The core carries ten magnets round a servo motor's shaft and closes their magnetic circuit. 20,000 a year.

Its shaft seat is 22.04 h6 and 54 mm long, and ends at the front against a 25 mm collar. The core is pushed on from the rear. The magnets are arcs of 32°, 54 mm long, with a 17.3 mm inner radius, 4 mm thick and 17.5 g each. They are spaced every 36° and bonded on with a glue line of 0.02 mm. A glass-fibre band 0.2 mm thick, 43 mm outside, is wound round them and holds them down.

Peak torque is 7.16 N m both ways, and the top speed is 4,500 rpm. The magnets reach 108 °C. They must be evenly spaced without a fixture, and must not creep round if the glue softens.

One section runs the full 54 mm, and it has to be magnetic steel. Pressing and sintering gives that section, ribs included, and only the bore needs cutting.

The outside is 34.56 mm, which leaves the 0.02 mm glue line. Ten ribs, 1.1 mm wide and 0.6 mm high, stand in the 1.21 mm gaps between magnets. They space them to about 0.05 mm a side. If the glue softens, each rib takes 7.16 / 10 / 0.0173 = 41 N.

The ring between bore and magnets is 6.3 mm thick, for the flux from pole to pole. The bore is finished to 22 JS7, so it is 0.0165 to 0.05 mm tight on the shaft. Its front edge has a 0.5 mm chamfer, because that end goes on first.

The model, in build123d:

```python
"""Rotor core. Z = 0 is its rear end; the front end, against the collar, is at Z = 54."""

from build123d import *

LEAD_IN = 0.5
CORE_BORE = 22
POLES = 10
STACK = 54
PUNCH_R = 0.3
ROTOR_D = 43
BAND_T = 0.2
MAGNET_T = 4
GLUE_GAP = 0.02
CORE_RIB_W = 1.1
CORE_RIB_H = 0.6
MAGNET_R = ROTOR_D / 2 - BAND_T - MAGNET_T


def half_section(points):
    """A closed (radius, z) outline to revolve about Z."""
    with BuildSketch(Plane.XZ) as section:
        with BuildLine():
            Polyline(*points, close=True)
        make_face()
    return section.sketch


def core_outline():
    """Low ribs space the magnets and carry their torque."""
    with BuildSketch() as outline:
        Circle(MAGNET_R - GLUE_GAP)
        with PolarLocations(MAGNET_R, POLES, 180 / POLES):
            RectangleRounded(2 * CORE_RIB_H, CORE_RIB_W, PUNCH_R)
    return outline.sketch


bore = CORE_BORE / 2
with BuildPart() as core:
    extrude(core_outline(), amount=STACK)
    revolve(half_section([(0, 0), (bore, 0), (bore, STACK - LEAD_IN), (bore + LEAD_IN, STACK), (0, STACK)]), Axis.Z, mode=Mode.SUBTRACT)

result = core.part
```
